- Job: a thin ring that turns with the hub of a fluid brake, between fixed rings. Magnetised oil on both its faces resists the turning.
- Drive: the hub is Ø42.4 and has 12 round grooves, Ø3, centred on radius 21.8.
- Surroundings: a fixed drum of Ø52.4 outside. The fixed rings on each side have a bore of Ø42.8.
- Pitch: ring and oil film together take 0.232 mm, and the film should be close to 0.03 mm.
- Torque: up to 1.0 N·m on each ring, which must float along the hub. The magnetic field has to pass through it.
- Quantity: 60,000 a year.

Torque grows with the cube of the outer radius, so the rim goes out to Ø51.8 and stops 0.3 mm short of the drum. Together with the fixed rings' bore this gives a working band 4.5 mm wide.

Spring steel strip of 0.2 mm leaves the 0.032 mm film. It carries the field and stands up to iron powder. Stamping suits 60,000 flat rings a year.

The teeth copy the hub's round grooves: 12 lobes of R1.4 on the same 21.8 mm circle, 0.1 mm smaller than the grooves. The bore is Ø42.6, again with 0.1 mm of play, so the ring slides and finds its own place between the films. Each lobe dips 0.8 mm below the hub's surface. Shared evenly, 1.0 N·m puts about 4 N on a lobe, or 25 MPa on its edge.

CAD program (FreeCAD, mm):

```python
"""Rotor blade."""

import math
import FreeCAD as App
import Part
from FreeCAD import Vector

BLADE_T = 0.2
SPLINE_D = 42.4
SPLINE_GROOVES = 12
SPLINE_GROOVE_D = 3
SPLINE_GROOVE_R = 21.8
ROTOR_D = 51.8
BLADE_PLAY = 0.1


def polar(r, angle):
    return Vector(r * math.cos(math.radians(angle)), r * math.sin(math.radians(angle)), 0)


SPLINE_ANGLES = [(k + 0.5) * 360 / SPLINE_GROOVES for k in range(SPLINE_GROOVES)]


def bore_outline():
    bore_r = SPLINE_D / 2 + BLADE_PLAY
    tooth_r = SPLINE_GROOVE_D / 2 - BLADE_PLAY
    pitch = 360 / SPLINE_GROOVES
    # half the angle that a tooth takes up on the bore circle
    half = math.degrees(math.acos(
        (SPLINE_GROOVE_R**2 + bore_r**2 - tooth_r**2) / (2 * SPLINE_GROOVE_R * bore_r)))
    edges = []
    for a in SPLINE_ANGLES:
        start = polar(bore_r, a - half)
        end = polar(bore_r, a + half)
        following = polar(bore_r, a + pitch - half)
        edges.append(Part.Arc(start, polar(SPLINE_GROOVE_R - tooth_r, a), end).toShape())
        edges.append(Part.Arc(end, polar(bore_r, a + pitch / 2), following).toShape())
    return Part.Face(Part.Wire(edges))


bore = bore_outline().extrude(Vector(0, 0, BLADE_T))
result = Part.makeCylinder(ROTOR_D / 2, BLADE_T).cut(bore)
Part.show(result)
```
